A tall indoor robot watches for counter tops with a depth camera that looks up through its housing's lid, leaning 25° forward from the vertical. The camera is 90×25 mm, 25 mm deep and weighs 75 g, with two M3 threads 45 mm apart in its back. From the middle of that back, the deck lies 124 mm below with two M4 threads 35 mm forward and 25 mm to either side, a board tray begins 28 mm behind and the housing's wall stands 58 mm ahead, with an 18 mm wide ledge for the lid inside its top, 153 mm above the deck; the deck screws are driven from above with the camera already mounted, on 150 robots a year.

With a tray close behind, the support has to come down in front of the camera. One 2 mm strip of DC01, laser cut and folded twice, makes a seat sloping at 25°, an upright leg 20 mm forward and a foot that ends 44 mm forward, 14 mm short of the wall.

The tilted camera reaches 22 mm forward, and the lid's ledge begins at 40 mm. The foot's screws at 35 mm therefore stay open to a key from above. The foot's tip lies about 4 mm under that ledge, so the stand is lowered some 10 mm further back and then slid forward.

A width of 70 mm takes both pairs of holes, and the camera overhangs it by 10 mm at each end. The M3 holes are square to the sloping seat, so the screw heads lie flat on its underside.

CAD program (build123d, mm):

```python
"""Camera stand. Holds the upward depth camera under the rear lid; about the middle of that camera's back."""

import math
from build123d import *

BRACKET, BRACKET_R = 2, 2
CLEAR = {3: 3.4, 4: 4.5, 5: 5.5, 6: 6.6, 8: 9}  # ISO 273 clearance holes
SIDES = (1, -1)  # left, right
DEPTH_H = 25
DEPTH_SCREW = 22.5
DEPTH_BRACKET_W = 70
DEPTH_FOOT_SCREW = (370, 25)
DECK_Z = 252
UPWARD_AT, UPWARD_TILT = (340, 95, 376), 25  # middle of the camera's back in the robot, and its lean forward; it sees from 6 degrees behind the plumb line to 56 ahead
UPWARD_LEG = 20
UPWARD_FOOT = 24


def row(count, pitch, about=0):
    return [about + (k - (count - 1) / 2) * pitch for k in range(count)]


UPWARD_FEET = [(UPWARD_LEG + UPWARD_FOOT - 9, j * DEPTH_FOOT_SCREW[1]) for j in SIDES]


def folded(plane, points, t, r):
    """The section of a folded sheet, by the corners of its middle line."""
    with BuildSketch(plane) as section:
        with BuildLine():
            FilletPolyline(points, radius=r + t / 2)
        trace(line_width=t)
    return section.sketch


def holes(d, points, plane=Plane.XY):
    with BuildSketch(plane) as pattern:
        with Locations(*points):
            Circle(d / 2)
    return pattern.sketch


seat, foot = Plane(Rot(0, UPWARD_TILT, 0)), DECK_Z - UPWARD_AT[2]
slope, drop = math.tan(math.radians(UPWARD_TILT)), BRACKET / 2 / math.cos(math.radians(UPWARD_TILT))
top = [(x, -x * slope - drop) for x in (-DEPTH_H / 2, UPWARD_LEG)]
with BuildPart() as stand:
    extrude(folded(Plane.XZ, top + [(x, foot + BRACKET / 2) for x in (UPWARD_LEG, UPWARD_LEG + UPWARD_FOOT)], BRACKET, BRACKET_R), DEPTH_BRACKET_W / 2, both=True)
    extrude(holes(CLEAR[4], UPWARD_FEET, Plane.XY.offset(foot)), BRACKET, mode=Mode.SUBTRACT)
    extrude(holes(CLEAR[3], [(0, y) for y in row(2, 2 * DEPTH_SCREW)], seat), 2 * BRACKET, both=True, mode=Mode.SUBTRACT)

result = stand.part
```
